This part carries the electrics of a survey boat above the bilge and draws off their heat, 20 W from the box alone. They weigh about 2.4 kg. One a boat, 40 a year, in damp salt air.

Positions are x aft of amidships and y off the centreline. It stands on four posts with M6 threads at x -165 and 195, y ±105. On top go:

- electronics box, M4 at x -249 and 65, y ±68
- fuse block, M4 at x 250, y ±66
- two speed controllers, M3 at x 110 and 190, y ±48
- two diode modules, 68 by 30, M3 at x 219 and 277, y ±108
- two 16 mm charging sockets at x -205, y ±104

The batteries lift out past both sides between x -133 and 164, and come within 95 mm of the centreline. Foam stands 150 mm out on each side. Once the boat is closed, nobody can reach underneath.

One flat sheet does both jobs. Aluminium 5052, 3 mm thick, spreads the heat from box and controllers over the whole area. It is laser cut and then anodised against salt.

The outline is 548 by 252, just enough to take the diode modules at the aft corners. Between x -150 and 180 it narrows to 162, so a battery on its way out passes the edge with 14 mm to spare. All corners are rounded at 10 mm.

No spanner reaches the underside, so the units screw down from above into self-clinching nuts: six holes of 5.4 for M4 and eight of 4.25 for M3, drilled in a jig because the nuts need a close fit. Four 6.6 mm holes take the post screws and two of 16.5 the charging sockets.

The M3 nuts' holes are held to 4.25, +0.08/-0: the shanks of these nuts measure up to 4.22, so a hole of 4.2 would be up to 0.02 too small for them.

The model, in OpenSCAD:

```openscad
// Equipment plate. Carries the electrics above the bilge and spreads the heat of box and controllers

$fn = 96;
eps = 0.01;

SHEET = 3;
CLEAR_6 = 6.6;
CLINCH_3 = 4.25;  // self-clinching nuts: hole (+0.08/-0)
CLINCH_4 = 5.4;
PLUG_HOLE = 16;
RAIL_Y = 105;
POST_X = [-165, 195, 410];

PLATE_FROM = -262;
PLATE_TO = 286;
PLATE_WIDE = 252;
WAIST_X = [-150, 180];
WAIST_WIDE = 162;  // the packs rise beside its waist
CORNER = 10;

function grid(xs, ys) = [for (x = xs, y = ys) [x, y]];
function at(places, spots) = [for (place = places, spot = spots) place + spot];

// The same place on the port side as well.
function pair(place) = [[place.x, -place.y], place];

BOX = [-92, 0];
BOX_SCREWS = grid([-157, 157], [-68, 68]);
CONTROLLERS = pair([150, 48]);
CONTROLLER_SCREWS = grid([-40, 40], [0]);
FUSES = [250, 0];
FUSES_SCREWS = grid([0], [-66, 66]);
DIODES = pair([248, 108]);
DIODE_SCREWS = grid([-29, 29], [0]);
CHARGE_SOCKETS = pair([-205, 104]);

EQUIPMENT_NUTS_4 = concat(at([BOX], BOX_SCREWS), at([FUSES], FUSES_SCREWS));
EQUIPMENT_NUTS_3 = concat(at(CONTROLLERS, CONTROLLER_SCREWS), at(DIODES, DIODE_SCREWS));
PLATE_SCREWS = [for (post = grid(POST_X, [-RAIL_Y, RAIL_Y])) if (post.x < PLATE_TO) post];

half = [
    [PLATE_FROM, PLATE_WIDE / 2],
    [WAIST_X[0], PLATE_WIDE / 2],
    [WAIST_X[0], WAIST_WIDE / 2],
    [WAIST_X[1], WAIST_WIDE / 2],
    [WAIST_X[1], PLATE_WIDE / 2],
    [PLATE_TO, PLATE_WIDE / 2]
];

module bore(d, z0, z1, spots) {
    for (spot = spots)
        translate([spot.x, spot.y, z0 - eps])
            cylinder(d = d, h = z1 - z0 + 2 * eps);
}

module blank() {
    // outer corners, then the inner corners of the waist
    offset(r = CORNER) offset(delta = -CORNER)
        offset(r = -CORNER) offset(delta = CORNER)
            polygon(concat(
                [for (p = half) [p.x, -p.y]],
                [for (i = [len(half) - 1 : -1 : 0]) half[i]]
            ));
}

module plate() {
    difference() {
        linear_extrude(SHEET) blank();
        bore(CLEAR_6, 0, SHEET, PLATE_SCREWS);
        bore(PLUG_HOLE + 0.5, 0, SHEET, CHARGE_SOCKETS);
        bore(CLINCH_4, 0, SHEET, EQUIPMENT_NUTS_4);
        bore(CLINCH_3, 0, SHEET, EQUIPMENT_NUTS_3);
    }
}

plate();
```
